An autopilot's gyros dislike propeller vibration, so it floats on a small tray of its own. Four silicone dampers hold the tray 8 mm above a fixed deck. With the tray's centre as origin, they stand at (±46, ±20) mm, and each has a 6 mm neck that snaps over a 2 mm edge.

The autopilot is 81 x 50 x 15 mm, weighs 38 g and is stuck on with foam tape; its sockets are on top and in both ends. Two deck screws lie directly below at (±47, 0), with button heads 5.7 mm across. They have to come out with the tray in place. Other equipment on the deck begins at y = ±33, and cables pass at x = 64. The computer's lead enters the autopilot's end along y = 0, above the screw at x = -47. Five a year.

The tray only has to stay flat under 38 g, and the damper necks ask for a 2 mm edge, so it is routed from 2 mm phenolic laminate. It also insulates the autopilot's underside.

It measures 104 x 52 mm. That leaves 3 mm of material outside each 6 mm damper hole, keeps 7 mm from the equipment on either side, and supports the whole autopilot. Larger would only bring it nearer to things it might hit as it sways.

Two more 6 mm holes sit over the deck screws. The 5.7 mm heads pass through them, so the deck comes off without disturbing the dampers. The computer's lead crosses the hole at x = -47 and has to be unplugged first. All six holes are the same size and need one tool.

A 50 x 22 mm window in the middle saves about 3 g and still leaves a broad frame of about 2,700 mm² for the tape.

The model, in build123d:

```python
"""Autopilot tray."""

from build123d import *

SHEET = 2                                   # the plates
PILLARS = [(x, y) for x in (-12.5, 12.5) for y in (-75, 75)] + [(-47, 0), (47, 0)]
DAMPERS = [(x, y) for x in (-46, 46) for y in (-20, 20)]
DAMPER_NECK = 6
PILOT_TRAY = (104, 52)
CUT = Mode.SUBTRACT

with BuildPart() as part:
    with BuildSketch():
        RectangleRounded(*PILOT_TRAY, 6)
        RectangleRounded(50, 22, 6, mode=CUT)
    extrude(amount=SHEET)
    with Locations(*PILLARS[-2:]):
        Hole(3)                                         # the deck's middle screws come out through these
    with Locations(*DAMPERS):
        Hole(DAMPER_NECK / 2)

result = part.part
```
